- Holds the computer, radio and a cable coupler upright inside a robot's chest, facing a service hatch.
- Datum: the deck that it stands on, and the chest's centre line, seen from the hatch.
- Behind it: two upright 30 mm aluminium profiles, centres at ±85 mm, 364 mm tall, with 8 mm slots that take M5 nuts.
- Computer, 0.9 kg, 110 mm deep: M4 holes at x = 10 and 46, heights 107 and 261 mm.
- Radio, 0.32 kg: M4 holes at x = −53 and −11, height 169 mm.
- Coupler, 15 g: M4 holes at x = −54 and −6, height 264 mm.
- All three must come out through the hatch with a screwdriver only.
- A monitor lead passes to the far side about 50 mm above the deck, and cooling air should too.
- Room: 150 mm each side of centre.
- 150 a year.

Everything is screwed from one side, so a flat plate does the job. It is laser-cut 5052 sheet, 2 mm thick, 200 x 308 mm, with no bends. The width matches the outer faces of the profiles.

The plate stands on the deck, which takes the weight and sets the height, so the slot nuts only have to hold it back. Four 5.5 mm holes at ±85 mm, 19 and 289 mm up, take the M5 screws. The units weigh 1.2 kg and their weight acts about 55 mm out. Even at 3 g that is only 2 N m across rows 270 mm apart.

Nobody can reach a loose nut behind the plate, so the eight unit holes are drilled to 5.4 mm for M4 clinch nuts, pressed in from the back.

Below the units a 120 x 66 mm opening, from 71 to 137 mm under the plate's middle, passes the monitor lead and air.

The model, in build123d:

```python
"""Computer tray. Stands on the mast deck. Its units come out through the hatch.

The origin is the middle of the plate's back, 154 mm above the deck. Seen from the hatch, x points right and y up; z points to the hatch.
"""

import math
from build123d import *

WAIST_Z = 629
STRUT = (86, 60, 26)
MAST_T = 6
UPPER_POSTS = (170, 170)
SHEET_T, PANEL_W = 2, 200
CLINCH_NUT = (4, 5.4, 7.9, 2)
TRAY_Z, TRAY_ROWS = 875, 270
TRAY_UNITS = {"Computer": ((28, 30), (36, 154)), "Radio": ((-32, 15), (42, 0)), "Neck coupler": ((-30, 110), (48, 0))}  # sockets and screws all face the hatch
CLEAR = {3: 3.4, 4: 4.5, 5: 5.5, 6: 6.6, 8: 9}
SIDES = (1, -1)  # both ways from a pattern's middle
MAST_Z = WAIST_Z + STRUT[0] + MAST_T


def sin(a):
    return math.sin(math.radians(a))


def tan(a):
    return math.tan(math.radians(a))


def grid(pitch, at=(0, 0)):
    """The corners of a rectangular pattern; two points if one pitch is 0."""
    return sorted({(at[0] + i * pitch[0] / 2, at[1] + j * pitch[1] / 2) for i in SIDES for j in SIDES})


def outline(points):
    """A flat face from corners (x, y) or (x, y, radius)."""
    corners, runs = [Vector(*p[:2]) for p in points], []
    for k, p in enumerate(corners):
        radius = points[k][2] if len(points[k]) > 2 else 0
        back, on = (corners[k - 1] - p).normalized(), (corners[(k + 1) % len(corners)] - p).normalized()
        half = back.get_angle(on) / 2
        runs.append([p + back * (radius / tan(half)), p + (back + on).normalized() * (radius / sin(half) - radius), p + on * (radius / tan(half))] if radius else [p])
    edges = []
    for run, following in zip(runs, runs[1:] + runs[:1]):
        edges += [Edge.make_three_point_arc(*run)] if len(run) > 1 else []
        edges += [Edge.make_line(run[-1], following[0])] if (run[-1] - following[0]).length > 1e-6 else []
    face = Face(Wire(edges))
    return face if face.normal_at().Z > 0 else -face


def rods(points, d, z0, z1, mode=Mode.ADD, on=Location()):
    """Adds cylinders along z, at points of a plane."""
    add([on * Solid.make_cylinder(d / 2, z1 - z0, Plane((x, y, z0))) for x, y in points], mode=mode)


def drill(points, d, z0=-500, z1=500, on=Location()):
    rods(points, d, z0, z1, Mode.SUBTRACT, on)


def slab(size, z0, z1, at=(0, 0), mode=Mode.ADD, on=Location()):
    """Adds a block of size (x, y) or (x, y, corner radius), from z0 to z1."""
    corners = [(at[0] + i * size[0] / 2, at[1] + j * size[1] / 2, *size[2:]) for i, j in ((-1, -1), (1, -1), (1, 1), (-1, 1))]
    extrude(on * Pos(0, 0, z0) * outline(corners), z1 - z0, mode=mode)


TRAY_SCREWS = [p for at, pitch in TRAY_UNITS.values() for p in grid(pitch, at)]

with BuildPart() as tray:
    slab((PANEL_W, 2 * (TRAY_Z - MAST_Z), 8), 0, SHEET_T)
    drill(grid((UPPER_POSTS[0], TRAY_ROWS)), CLEAR[5])
    drill(TRAY_SCREWS, CLINCH_NUT[1])
    slab((120, 66, 12), -1, 3, (0, -104), Mode.SUBTRACT)  # for air, and the screen's lead

result = tray.part
```
